The elbow housing joins the lower arm to the forearm and carries three motors. Millimetres from the elbow axis at mid-width: x right, y along the forearm, z up.

It straddles the arm's eye, 250 wide and 130 across. Pins of 80 enter from x ±206, each with four M10 on 112. The forearm turns about z 250. At y 110 sits its reducer: body 230, flange 298, sixteen M8 on 280. At y −20 the motors' plate closes an oil room with 156 wheels and 92 pinions, 120 apart.

A 49-wide link pulls with 29 kN on a 40 pin at x 146, y −319, z −25. A hose boom stands at y 45, z 450 (four M8, 110 by 72), a cable bracket at x −186, y 15, z 272 (two M8, 60 apart).

The forearm tilts it with 2,800 N m, 8,000 at a hard stop. It rides 1.16 m from the shoulder. 300 a year.

Each kilogram here costs the shoulder 9.81 × 1.16 = 11 N m, and iron would weigh more than twice as much. So this is a sand casting in A356, heat-treated to T6. The fork, the oil room and the hollow lever come from cores.

Two ears, 76 mm deep and bored to 80, take the elbow pins. A saddle joins both ears to a drum 300 mm across, which receives the reducer at the front. Behind it a flat-faced case holds the wheels and is closed by the motor plate, located by two dowels.

The lever reaches back in the link's own plane, so the pull doesn't twist it sideways. Its fork is 56 mm wide and leaves a 20 mm cheek each side of the link. At 29 kN the pin bears with 29,000 / (2 × 40 × 20) = 18 MPa.

Lever, saddle and boom pad are cored hollow to save weight.

CAD program (FreeCAD, mm):

```python
"""Elbow housing."""

import math
import FreeCAD as App
import Part
from FreeCAD import Vector

CRANK_RADIUS = 320
ELBOW_OFFSET = 250
CRANK_ANGLE, FOREARM_DIP = 15, 19.5
GLAND_H = 1.5
GLAND_W = 2.7
LEAD_IN = 0.5
STOCK = 4
DRAFT = 2
PITCH = {5: 0.8, 6: 1, 8: 1.25, 10: 1.5}
LINK_X = 146
FORK_GAP = 56
PIN_SEAT = 48
PIN_D = 40
ELBOW_DRUM_R = 150
GEAR_FACE = -20
ROLL_FACE = 110
BOOM_PAD = 450
EAR_R, EAR_IN, EAR_OUT, EAR_BORE, SADDLE_Z = 75, 130, 206, 80, 78
LEVER_IN, LEVER_OUT, LEVER_EYE = 103, 204, 42
WRIST_MOTOR_ANGLES = (165, 225, 285)
BOOM_Y = 45
GEAR_MODULE, PINION_TEETH, WHEEL_TEETH = 2, 44, 76
REDUCER_BODY = 230


def polar(r, angle):
    return r * math.cos(math.radians(angle)), r * math.sin(math.radians(angle))


def tan(angle):
    return math.tan(math.radians(angle))


def circle_of(d, count, first=0.0):
    return [polar(d / 2, first + 360 * k / count) for k in range(count)]


def corners(x, y, about=(0, 0)):
    return [(about[0] + a * x, about[1] + b * y) for a, b in ((1, 1), (-1, 1), (-1, -1), (1, -1))]


def facing(way, x=0.0, y=0.0, z=0.0):
    """The plane through a point that looks along "+X", "-Y" and so on."""
    sign = 1 if way[0] == "+" else -1
    normal = Vector(*[float(sign * (axis == way[1])) for axis in "XYZ"])
    x_dir = Vector(0, 1, 0) if way[1] == "X" else Vector(1, 0, 0)
    return App.Placement(Vector(x, y, z), App.Rotation(x_dir, normal.cross(x_dir), normal, "ZXY"))


def shifted(plane, x=0.0, y=0.0, z=0.0):
    """The plane moved along its own axes."""
    return plane * App.Placement(Vector(x, y, z), App.Rotation())


def outline(points, radius=0, inset=0):
    """A polygon with rounded corners; a third number gives a corner its own radius. The inset moves all sides inward."""
    anticlockwise = sum(a[0] * b[1] - b[0] * a[1] for a, b in zip(points, points[1:] + points[:1])) > 0
    if not anticlockwise:
        points = points[::-1]
    rounds = []
    for i, p in enumerate(points):
        before, after = points[i - 1], points[(i + 1) % len(points)]
        u = Vector(p[0] - before[0], p[1] - before[1], 0).normalize()
        v = Vector(after[0] - p[0], after[1] - p[1], 0).normalize()
        turn = u.x * v.y - u.y * v.x
        spread = 1 + u.dot(v)
        corner = Vector(p[0], p[1], 0) + Vector(-u.y - v.y, u.x + v.x, 0) * (inset / spread)
        r = p[2] if len(p) > 2 else radius
        if r:
            r -= math.copysign(inset, turn)
            t = r * abs(turn) / spread
            middle = corner + (v - u).normalize() * (r / math.sqrt(spread / 2) - r)
            rounds.append((corner - u * t, middle, corner + v * t))
        else:
            rounds.append((corner,))
    edges = []
    for this, following in zip(rounds, rounds[1:] + rounds[:1]):
        if len(this) == 3:
            edges.append(Part.Arc(*this).toShape())
        edges.append(Part.LineSegment(this[-1], following[0]).toShape())
    return Part.Wire(edges)


def oblong(w, h, radius=0, about=(0, 0)):
    return outline(corners(w / 2, h / 2, about), radius)


def disc(d):
    return Part.Wire([Part.makeCircle(d / 2)])


def slab(wire, height, plane):
    return Part.Face(wire).extrude(Vector(0, 0, height)).transformed(plane.toMatrix())


def round_far_edge(cast, edge):
    if not edge:
        return cast
    return cast.makeFillet(edge, max(cast.Faces, key=lambda f: f.CenterOfMass.z).Edges)


def boss(points, height, plane, edge=0, draft=DRAFT, radius=0):
    """A cast pad: it narrows by its draft, and its far edge is rounded."""
    top = outline(points, radius, height * tan(draft))
    top.translate(Vector(0, 0, height))
    cast = Part.makeLoft([outline(points, radius), top], True, True)
    return round_far_edge(cast, edge).transformed(plane.toMatrix())


def round_boss(d, height, plane, edge=0):
    cast = Part.makeCone(d / 2, d / 2 - height * tan(DRAFT), height)
    return round_far_edge(cast, edge).transformed(plane.toMatrix())


def spun(points, plane):
    """Revolves a section of (radius, height) points about the plane's normal."""
    solid = Part.Face(outline(points)).revolve(Vector(0, 0, 0), Vector(0, 1, 0), 360)
    solid.rotate(Vector(0, 0, 0), Vector(1, 0, 0), 90)
    return solid.transformed(plane.toMatrix())


def seat(plane, d, depth, fit=True):
    r = d / 2
    mouth = [(r, -LEAD_IN), (r + LEAD_IN, 0)] if fit else [(r, 0)]
    return spun([(0, -depth), (r, -depth), *mouth, (0, 0)], plane)


def sealed(plane, d, depth):
    """A pilot's seat, with the gland of an O-ring at its mouth."""
    return [seat(plane, d + 2 * GLAND_W, GLAND_H, False), seat(shifted(plane, z=-GLAND_H), d, depth - GLAND_H)]


def holes(plane, points, section):
    cutter = spun(section, App.Placement())
    return [cutter.transformed(shifted(plane, x, y).toMatrix()) for x, y in points]


def tapped(plane, points, size, depth, through=False, spot=None):
    """Threaded holes; spot is the counterbore above the plane."""
    r, wide = round(size - PITCH[size] + 0.01, 1) / 2, size / 2
    deep = depth + 3 * PITCH[size]
    mouth = [(0, spot[1]), (spot[0] / 2, spot[1]), (spot[0] / 2, 0), (wide, 0)] if spot else [(0, 1), (wide, 1)]
    floor = [(wide, -depth - 1), (0, -depth - 1)] if through else [(wide, -depth), (r, -depth), (r, -deep), (0, -deep - r * tan(31))]
    return holes(plane, points, mouth + floor)


def reamed(plane, points, d, depth):
    r, deep = d / 2 - 0.03, depth + 2
    return holes(plane, points, [(0, 1), (d / 2, 1), (d / 2, -depth), (r, -depth), (r, -deep), (0, -deep - r * tan(31))])


CAP_RING = circle_of(112, 4, 10)
PIN_RING = circle_of(52, 3, 90)
ROLL_CASE_RING = circle_of(280, 16, 11.25)
CENTRE = [(0, 0)]

LEVER_AT = polar(CRANK_RADIUS, 180 + FOREARM_DIP - CRANK_ANGLE)
LEVER_PIN = facing("+X", LINK_X, *LEVER_AT)
GEAR_CASE, ROLL_SEAT = facing("-Y", 0, GEAR_FACE, ELBOW_OFFSET), facing("+Y", 0, ROLL_FACE, ELBOW_OFFSET)
GEAR_CASE_OUTLINE = [(93, -180), (93, 70), (40, 112), (0, 113, 0), (-180, 108), (-180, -30), (-146, -146), (-30, -180)]
GEAR_CASE_CORNER = 22
WRIST_MOTORS_AT = [polar(GEAR_MODULE * (PINION_TEETH + WHEEL_TEETH) / 2, angle) for angle in WRIST_MOTOR_ANGLES]
PLATE_SCREWS, PLATE_DOWELS = [(74, 62), (20, 98), (-42, 98), (-120, 97), (-156, -48), (-48, -156), (80, -50)], [(50, 86), (-152, -78)]
BOOM_SEAT, BOOM_SCREWS = facing("+Z", 0, BOOM_Y, BOOM_PAD), corners(55, 36)
ELBOW_BRACKET_SEAT = facing("-X", -186, 15, 272)
ELBOW_PORTS = [(facing("+X", x, 68, ELBOW_OFFSET + z), depth) for x, z, depth in ((145, 56, 44), (151, 18, 37))]
EARS = [shifted(facing(way), z=EAR_OUT) for way in ("-X", "+X")]
SADDLE_ROWS = [(-172, -12, 87, 140), (-136, -13, 88, 215), (0, -17, 92, 215), (136, -13, 88, 222), (198, -11, 86, 128)]  # x, rear, front, top: it joins the drum to both ears


def gear_case():
    case = slab(outline(GEAR_CASE_OUTLINE, GEAR_CASE_CORNER), 110, shifted(GEAR_CASE, z=STOCK - 110))
    front = Part.makeBox(600, 100, 600, Vector(-300, 0, 0))
    front.rotate(Vector(0, 0, 0), Vector(0, 0, 1), DRAFT)
    front.translate(Vector(0, 70, 0))
    case = case.cut(front)
    return case.makeFillet(14, max(case.Faces, key=lambda f: f.CenterOfMass.y).Edges)


def saddle():
    sections = []
    for x, rear, front, top in SADDLE_ROWS:
        section = outline([(rear, SADDLE_Z), (front, SADDLE_Z), (front, top), (rear, top)], 10)
        sections.append(section.transformed(facing("+X", x).toMatrix()))
    return Part.makeLoft(sections, True, True)


def elbow_body():
    y, z = LEVER_AT
    lever = [(y - LEVER_EYE - 2, z - 47, 36), (-60, -16, 12), (68, -16, 6), (97, 84, 60), (97, 140, 20), (-40, 122, 90), (-160, 126, 90), (y - LEVER_EYE - 2, z + 28, 36)]
    drum = spun([(0, -17), (ELBOW_DRUM_R, -8, 16), (ELBOW_DRUM_R, ROLL_FACE + STOCK), (0, ROLL_FACE + STOCK)], facing("+Y", z=ELBOW_OFFSET))
    middle = BOOM_PAD + STOCK - 55
    # the plane that looks along -X has its own y pointing down
    halves = [boss(corners(52, 55, (BOOM_Y, height)), 88, facing(way), 3, 1, 6) for way, height in (("+X", middle), ("-X", -middle))]
    body = drum.multiFuse(halves).removeSplitter()

    # the seam between the drum and the boom's block
    seam = []
    for e in body.Edges:
        c = e.CenterOfMass
        if c.z > 360 and math.hypot(c.x, c.z - ELBOW_OFFSET) < ELBOW_DRUM_R + 1:
            seam.append(e)
    body = body.makeFillet(4, seam)

    body = body.fuse(gear_case()).removeSplitter()
    body = body.fuse(saddle()).removeSplitter()
    body = body.fuse(boss(lever, LEVER_OUT - LEVER_IN, facing("+X", LEVER_IN), 6)).removeSplitter()
    half_turn = App.Placement(Vector(0, 0, 0), App.Rotation(Vector(0, 0, 1), 180))
    web = [(58, 36, 6), (-68, -16, 6), (-94, 84, 60), (-94, 150, 30), (18, 150, 20), (18, 80, 30)]
    body = body.fuse(boss(web, 46, facing("-X", -EAR_IN) * half_turn, 6)).removeSplitter()
    body = body.multiFuse([round_boss(2 * EAR_R + 2, EAR_OUT + STOCK - EAR_IN, shifted(ear, z=EAR_IN - EAR_OUT)) for ear in EARS]).removeSplitter()
    body = body.fuse(round_boss(2 * LEVER_EYE - 8, 14, facing("-X", LINK_X - PIN_SEAT + 14, *LEVER_AT), 3)).removeSplitter()
    body = body.fuse(boss(corners(22, 48), 20, shifted(ELBOW_BRACKET_SEAT, z=-20), 3, radius=10)).removeSplitter()
    return body.multiFuse([round_boss(32, 22, shifted(plane, z=-20), 2) for plane, depth in ELBOW_PORTS]).removeSplitter()


def elbow_room():
    rooms = [spun([(0, -150), (82, -150), (82, -84), (118, -84, 6), (118, -30), (111, -24), (111, 20), (0, 20)], ROLL_SEAT)]
    for at in WRIST_MOTORS_AT:
        rooms.append(spun([(0, -71), (50, -71, 6), (50, 20), (0, 20)], shifted(GEAR_CASE, *at)))
    rooms += [
        slab(outline([(-90, -90), (200, -90), (178, 2, 20), (30, 66, 50), (-90, 110)]), FORK_GAP, shifted(LEVER_PIN, z=-FORK_GAP / 2)),
        slab(outline([(-296, -66), (-296, -100), (130, -100), (130, SADDLE_Z - 2), (-24, SADDLE_Z - 2, 20)]), EAR_IN - LEVER_IN + 4, facing("+X", LEVER_IN - 4)),  # the lower arm swings here
        slab(outline([(-262, 22), (-172, -24), (-142, -3), (-90, 8), (-66, 48, 40), (-20, 68, 60), (24, 68, 50), (66, 38), (72, 88), (-30, 88), (-44, 102), (-156, 104, 30)], 7), 36, facing("+X", LINK_X - 3)),  # lever, saddle and pad are hollow
        slab(outline([(-128, 106), (172, 102), (172, 124), (112, 210), (-100, 210), (-150, 130)], 10), 52, facing("-Y", y=66)),
        slab(oblong(116, 44, 12, (0, BOOM_Y + 6)), 120, facing("+Z", z=BOOM_PAD - 155)),
    ]
    for ear in EARS:
        rooms.append(slab(disc(72), 100, shifted(ear, z=-90)))
    return rooms[0].multiFuse(rooms[1:]).removeSplitter()


# Faces and seats in the order given, then all holes.
seats = [
    slab(disc(2 * ELBOW_DRUM_R + 6), STOCK + 1, ROLL_SEAT),
    *sealed(ROLL_SEAT, REDUCER_BODY, 30),
    slab(outline(GEAR_CASE_OUTLINE, GEAR_CASE_CORNER, -3), STOCK + 1, GEAR_CASE),
]
for ear in EARS:
    seats += [slab(disc(2 * EAR_R + 2), STOCK + 1, ear), seat(ear, EAR_BORE, EAR_OUT - EAR_IN + 1)]
seats += [
    seat(facing("+X", LEVER_OUT, *LEVER_AT), 65, LEVER_OUT - LINK_X - PIN_SEAT, False),
    seat(shifted(LEVER_PIN, z=PIN_SEAT), PIN_D, 2 * PIN_SEAT + 1),
    slab(outline(corners(88, 54), 4, -3), STOCK + 1, BOOM_SEAT),
]

drilled = tapped(ROLL_SEAT, ROLL_CASE_RING, 8, 24)
for ear in EARS:
    drilled += tapped(ear, CAP_RING, 10, 29)
drilled += tapped(shifted(LEVER_PIN, z=PIN_SEAT), PIN_RING, 5, 12)
drilled += tapped(BOOM_SEAT, BOOM_SCREWS, 8, 20)
for plane, depth in ELBOW_PORTS:
    drilled += tapped(plane, CENTRE, 10, depth, True, spot=(20, 5))
drilled += tapped(GEAR_CASE, PLATE_SCREWS, 8, 18)
drilled += reamed(GEAR_CASE, PLATE_DOWELS, 8, 12)
drilled += tapped(ELBOW_BRACKET_SEAT, [(0, -30), (0, 30)], 8, 12)
drilled += tapped(facing("-X", -88, BOOM_Y - 25, BOOM_PAD - 30), CENTRE, 6, 14)  # left bare
drilled += tapped(facing("-Y", y=-9), [(-36, 430), (36, 430), (70, 388), (120, 278), (128, 236)], 8, 16)  # for a cell's own brackets
drilled += tapped(facing("+X", 88, BOOM_Y, BOOM_PAD - 36), corners(38, 18), 10, 16)  # for the forearm's extra load

part = elbow_body().cut(elbow_room()).removeSplitter()
for cutter in seats:
    part = part.cut(cutter)
part = part.cut(drilled)

result = part.removeSplitter()
Part.show(result)
```
